Two cables of 3 and 3.5 mm climb beside the neck post of a humanoid robot and bow sideways as its head turns 90° each way; they need a guard that also looks like a neck. The post, 40 mm in diameter, rises from the middle of a plate 52 mm wide and 90 mm deep, which has M3 threads 37 mm in front of and behind the axis. The cables come up through a notch in the plate's side, 18 mm wide and cut in to 21 mm from the axis. Measured up from that plate, a body cover with a 63.5 mm hole surrounds the guard up to 30 mm, and the nodding joint of the head starts at 110 mm. It sees only the odd knock from a hand, indoors, and 100 are made a year.

The cables decide the bore. With 57 mm inside, there is 8.5 mm all round the post, so a 3.5 mm cable can bow freely as the head turns. A wall of 2.5 mm makes it 62 mm outside, which leaves 0.75 mm a side in the body cover's hole.

It is 96 mm tall. That covers the turning joint and stops 14 mm below the nodding one, where the cables leave over the top edge.

Two flat lugs at the foot, 14 mm wide and 2.5 mm thick, take the M3 screws and end 42 mm from the axis, inside the plate's edge at 45. The body cover then hides them.

I have it sintered in PA12. Tube and lugs come out in one piece, and a mould for 100 a year would cost more than the parts. The nylon is tough enough for knocks.

The part in CadQuery (millimetres):

```python
"""Neck sleeve. z is the height above the floor that the robot stands on; the plate's top, where the sleeve stands, is at z = 1388."""

import cadquery as cq

CLEARANCE = {2: 2.4, 2.5: 2.9, 3: 3.4, 4: 4.5, 5: 5.5, 6: 6.6, 8: 9}
WALL = 2.5
NECK_PLATE_Z = (1374, 1388)
SLEEVE_D, SLEEVE_TOP, SLEEVE_LUG = 62, 1484, 37

foot = NECK_PLATE_Z[1]

lugs = (
    cq.Workplane("XY", origin=(0, 0, foot))
    .rect(14, 2 * (SLEEVE_LUG + 5))
    .extrude(WALL)
    .edges("|Z")
    .fillet(5)
    .faces(">Z")
    .workplane(origin=(0, 0, foot + WALL))
    .pushPoints([(0, -SLEEVE_LUG), (0, SLEEVE_LUG)])
    .hole(CLEARANCE[3])
)

sleeve = (
    cq.Workplane("XY", origin=(0, 0, foot))
    .circle(SLEEVE_D / 2)
    .extrude(SLEEVE_TOP - foot)
    .union(lugs)
    .faces(">Z")
    .workplane(origin=(0, 0, SLEEVE_TOP))
    .hole(SLEEVE_D - 2 * WALL)
)

result = sleeve
```
